This gear wheel turns a robot's forearm about its own axis, and it also clamps the forearm's bearings. Distances run rearward from the forearm's rear end face.

- Pinion: module 2, 14 teeth, profile shift +0.4, centre distance 124 mm, teeth from 0 to 26 mm.
- Forearm end: journal 100.01 mm across; ten M8 threads and two 8 mm locating holes on an 82 mm circle.
- The rear forearm bearing's inner ring, bore 100, starts 6 mm ahead of the end face. A shim of about 0.5 mm lies against it, and the wheel must press on that.
- A drive tube runs through the middle in a 40 × 62 × 12 bearing at 9 to 21 mm, with a 42 × 55 × 7 seal ahead of it. A retainer 100 mm across and 2 mm thick lies behind the bearing, from 21 to 23 mm, under the heads of the ten screws.
- Ratio 110:14. Peak torque 600 Nm, up to 250°/s, in oil.
- Teeth can't be ground after hardening.
- 1,200 a year.

600 Nm at a pitch radius of 110 mm is 5.5 kN on the teeth. I use 42CrMo4 with induction-hardened teeth 22 mm wide, inside the pinion's 26 mm. They are hobbed to size before hardening, with 0.04 mm taken off each for play. A profile shift of −0.4 answers the pinion's +0.4 and keeps the 124 mm centres.

A recess of 100.04 mm centres the wheel on the journal. Its 110 mm hub reaches 5.5 mm over the forearm's end and meets the shim, so the ten screws pull the bearings together through it. They pass a web 21 mm thick; two reamed holes take the locating pins.

The same web holds the tube's bearing in a 61.98 mm seat, with the seal's 55 mm bore ahead of it. All seats are ground after hardening. The blank is turned, since every face but the teeth and holes is round.

The model, in FreeCAD:

```python
"""Axis 4 wheel. Its axis is z, which points forward; the forearm's rear end face lies at z = 194, and the brief's distances run down from there."""

from math import acos, cos, degrees, radians, sin, tan
import FreeCAD as App
import Part
from FreeCAD import Vector

SLIP = 0.04
N6 = 0.02  # a bearing's housing is so much under its outer ring
LEAD_IN, DRILL_POINT = 0.5, 140
SHIM = 0.5  # picked at assembly, to set the preload of the forearm's bearings
DOWEL_DEPTH = 12  # of the holes for dowels 20 long and diamond pins 24 long; the drill goes 1 deeper than the reamer
CLEAR = 9  # for M8
Z = Vector(0, 0, 1)


def polar(radius, angle):
    return radius * cos(radians(angle)), radius * sin(radians(angle))


def bolt_circle(radius, count, first=0):
    return [polar(radius, first + 360 * k / count) for k in range(count)]


def revolved(profile):
    """A profile of (radius, level) turned about z."""
    points = [Vector(r, 0, level) for r, level in profile]
    return Part.Face(Part.makePolygon(points + points[:1])).revolve(Vector(0, 0, 0), Z, 360)


# The forearm's wheel
MODULE, TEETH, SHIFT, ANGLE, PLAY = 2, 110, -0.4, 20, 0.02
TIP = MODULE * (TEETH / 2 + 1 + SHIFT)
ROOT = TIP - 2.25 * MODULE

BEARING_OUTSIDE, BEARING_WIDTH = 62, 12  # 6908, deep groove ball
REAR_BEARING_X = 200
TUBE_START = 194
WHEEL_4_SCREWS, WHEEL_4_DOWELS = bolt_circle(41, 10, 18), bolt_circle(41, 2)


def half_tooth(radius):
    """Half the angle that an involute tooth takes at a radius."""
    pitch, lean = MODULE * TEETH / 2, radians(ANGLE)
    roll = acos(min(1, pitch * cos(lean) / radius))
    return 90 / TEETH + degrees((SHIFT * tan(lean) - PLAY / 2) * MODULE / pitch + tan(lean) - lean - tan(roll) + roll)


def toothed(start, end):
    """A prism with the wheel's teeth, which stand a little over the tip circle."""
    top = TIP + 0.1
    radii = (ROOT, (ROOT + top) / 2, top)
    edges = []
    for k in range(TEETH):
        middle = 360 * k / TEETH
        left, right = ([Vector(*polar(r, middle + side * half_tooth(r)), start) for r in radii] for side in (-1, 1))
        gap = Vector(*polar(ROOT, middle + 180 / TEETH), start)
        after = Vector(*polar(ROOT, middle + 360 / TEETH - half_tooth(ROOT)), start)
        edges += [
            Part.Arc(*left).toShape(),
            Part.LineSegment(left[2], right[2]).toShape(),
            Part.Arc(*right[::-1]).toShape(),
            Part.Arc(right[0], gap, after).toShape(),
        ]
    return Part.Face(Part.Wire(edges)).extrude(Z * (end - start))


FOREARM_PLANE = (170, 192)
WHEEL_4_WEB = 173
TRACK_START = WHEEL_4_WEB + BEARING_WIDTH

# The half section, with its square outer edges chamfered
bottom, rim_top = FOREARM_PLANE
top = REAR_BEARING_X - SHIM
recess, seat, bore = 190 / 2, (BEARING_OUTSIDE - N6) / 2, 55 / 2
hub, socket = 110 / 2, (100 + SLIP) / 2
c = LEAD_IN
blank = revolved([
    (recess + c, bottom), (TIP - c, bottom), (TIP, bottom + c),
    (TIP, rim_top - c), (TIP - c, rim_top), (hub, rim_top),
    (hub, top - c), (hub - c, top), (socket + c, top), (socket, top - c),
    (socket, TUBE_START), (bore + c, TUBE_START), (bore, TUBE_START - c),
    (bore, TRACK_START + c), (bore + c, TRACK_START), (seat, TRACK_START),
    (seat, WHEEL_4_WEB + c), (seat + c, WHEEL_4_WEB),
    (recess, WHEEL_4_WEB), (recess, bottom + c),
])
blank.rotate(Vector(0, 0, 0), Z, 180 / TEETH)  # the seam lies in a gap between teeth
wheel = blank.common(toothed(bottom - 1, top + 1))

screw_holes = [Part.makeCylinder(CLEAR / 2, TUBE_START - WHEEL_4_WEB + 2, Vector(x, y, WHEEL_4_WEB - 1)) for x, y in WHEEL_4_SCREWS]

reamed, drilled = 8 / 2, (8 - 0.2) / 2
dowel_hole = revolved([
    (0, 0), (reamed, 0), (reamed, -DOWEL_DEPTH), (drilled, -DOWEL_DEPTH - 1),
    (0, -DOWEL_DEPTH - 1 - drilled / tan(radians(DRILL_POINT / 2))),
])
dowel_holes = [dowel_hole.translated(Vector(x, y, TUBE_START)) for x, y in WHEEL_4_DOWELS]

result = wheel.cut(screw_holes + dowel_holes)
Part.show(result)
```
